This part leads air smoothly into the fan duct of a hanging moth trap, and carries four lamps round the opening. One per trap, 300 a year.

Datum: the duct's front edge and axis.
- Duct bore 300 mm. Six M6 screws pass its wall 8 mm behind the edge, at 30°, 90°, 150°, 210°, 270° and 330°.
- The same screws hold a finger guard. Its feet lie at 145.85 mm radius, reach 15.5 mm behind the edge, and have rubber washers on them.
- The guard's outermost wire has an outside radius of 141.25 mm, 5.5 mm ahead of the edge. The slot beside it may be 8 mm at most.
- A lamp's plug passes 8 mm behind the edge, at 82°, through 10 mm.
- Lamp brackets, 16 mm wide, stand 23 mm ahead of the edge at 175 mm radius, at 0°, 90°, 180° and 270°. Each has two M4 screws, 12 and 24 mm to one side.
- Fan blades begin 38 mm behind the edge.
- A lamp may be shoved with 60 N, 61 mm ahead of its seat. The air is wet.

Bell mouth, neck and lamp rim are all round, so one spinning gives them in a single piece without a weld. At 300 a year a mandrel is affordable where press tools are not. Mild steel DC01 spins well; zinc and powder coat keep it from rusting.

The 2 mm wall has a neck of 149.65 mm outside radius, which leaves 0.35 mm in the duct for the coats, and 1.8 mm to the guard's feet for their washers. Ahead of the duct it opens at 35° through an 8 mm bend, which keeps the slot beside the guard's wire at 7.3 mm. The flat rim runs out to 191 mm radius, so the brackets lie on it in full.

At the rear, 21 mm into the duct, a small lip turns inward and stiffens the free edge. The bracket holes are 5.4 mm, for press-in M4 nuts, so a lamp can be changed from the front.

The part in CadQuery (millimetres):

```python
"""Intake ring. A bell mouth with a flat rim for the lamps; its z points upstream, and the duct's front edge lies at z = 112.

The constants and angles are the duct's, whose z points downstream from the same origin; FLIP turns them over, so 82 degrees on the duct is -82 here.
"""

import math
import cadquery as cq

FAR, TOP, NEAR, BOTTOM = 0, 90, 180, 270
CLEAR = {3: 3.4, 4: 4.5, 5: 5.5, 6: 6.6, 8: 8.5, 12: 13, 16: 16.5}
CLINCH_HOLE = 5.4
BORE_R = 150
CASING_FRONT = -112
RING_T, RING_R, RING_FACE, RING_END, RING_CONE = 2, 191, -135, -93, 35
NECK_R = BORE_R - 0.35
THROAT_R = NECK_R - RING_T
RING_NECK_BEND, RING_FACE_BEND, RING_LIP_BEND, RING_LIP_R = 8, 5, 3, 144
RING_SCREW_Z, SPOKE_ANGLES, BAR_ANGLES = -104, (30, 150, 210, 330), (TOP, BOTTOM)
LAMP_CIRCLE_R, LAMP_ANGLES = 175, (FAR, TOP, NEAR, BOTTOM)
BRACKET_HOLES = (12, 24)
CENTRE_LEAD_AT = (TOP - 8, RING_SCREW_Z)
PLUG_HOLE = 10
FLIP = ((0, 0, 0), (1, 0, 0), 180)


def tan(angle):
    return math.tan(math.radians(angle))


def radial_hole(angle, z, diameter):
    """A cutter through the neck, at a place on the duct."""
    hole = cq.Workplane("YZ", origin=(NECK_R, 0, z)).circle(diameter / 2).extrude(2 * RING_T, both=True)
    return hole.rotate((0, 0, 0), (0, 0, 1), angle).rotate(*FLIP)


def bracket_holes(angle):
    """A cutter for the clinch holes of one lamp bracket."""
    holes = (
        cq.Workplane("XY", origin=(0, 0, RING_FACE))
        .pushPoints([(LAMP_CIRCLE_R, y) for y in BRACKET_HOLES])
        .circle(CLINCH_HOLE / 2)
        .extrude(2 * RING_T, both=True)
    )
    return holes.rotate((0, 0, 0), (0, 0, 1), angle).rotate(*FLIP)


def ring_line(depth):
    """The intake ring at a depth below its air side, from its lip to its rim, as radius and distance upstream.

    Between the two ends lie the start and end of each bend.
    """
    knee = -CASING_FRONT + RING_NECK_BEND * tan(RING_CONE / 2)
    mouth = THROAT_R + (-RING_FACE - knee) * tan(RING_CONE)
    c, s = math.cos(math.radians(RING_CONE)), math.sin(math.radians(RING_CONE))

    lip_x, lip_z, lip_r = THROAT_R - RING_LIP_BEND, -RING_END + RING_LIP_BEND, RING_LIP_BEND + depth
    neck_x, neck_z, neck_r = THROAT_R + RING_NECK_BEND, -CASING_FRONT, RING_NECK_BEND - depth
    face_x = mouth + RING_FACE_BEND * tan((90 - RING_CONE) / 2)
    face_z, face_r = -RING_FACE - RING_FACE_BEND, RING_FACE_BEND - depth
    return [
        (RING_LIP_R, -RING_END - depth),
        (lip_x, lip_z - lip_r),
        (lip_x + lip_r, lip_z),
        (neck_x - neck_r, neck_z),
        (neck_x - neck_r * c, neck_z + neck_r * s),
        (face_x - face_r * c, face_z + face_r * s),
        (face_x, face_z + face_r),
        (RING_R, -RING_FACE - depth),
    ]


def draw(section, points):
    """Draw on from the first point to the last, with an arc at each bend."""
    for start, end in zip(points[1:-1:2], points[2:-1:2]):
        section = section.lineTo(*start).tangentArcPoint(end, relative=False)
    return section.lineTo(*points[-1])


air_side = ring_line(0)
back = ring_line(RING_T)[::-1]
section = draw(cq.Workplane("XZ").moveTo(*air_side[0]), air_side)
section = draw(section.lineTo(*back[0]), back).close()

part = section.revolve(360, (0, 0, 0), (0, 1, 0))
for a in LAMP_ANGLES:
    part = part.cut(bracket_holes(a))
for a in SPOKE_ANGLES + BAR_ANGLES:
    part = part.cut(radial_hole(a, RING_SCREW_Z, CLEAR[6]))
part = part.cut(radial_hole(*CENTRE_LEAD_AT, PLUG_HOLE))

result = part
```
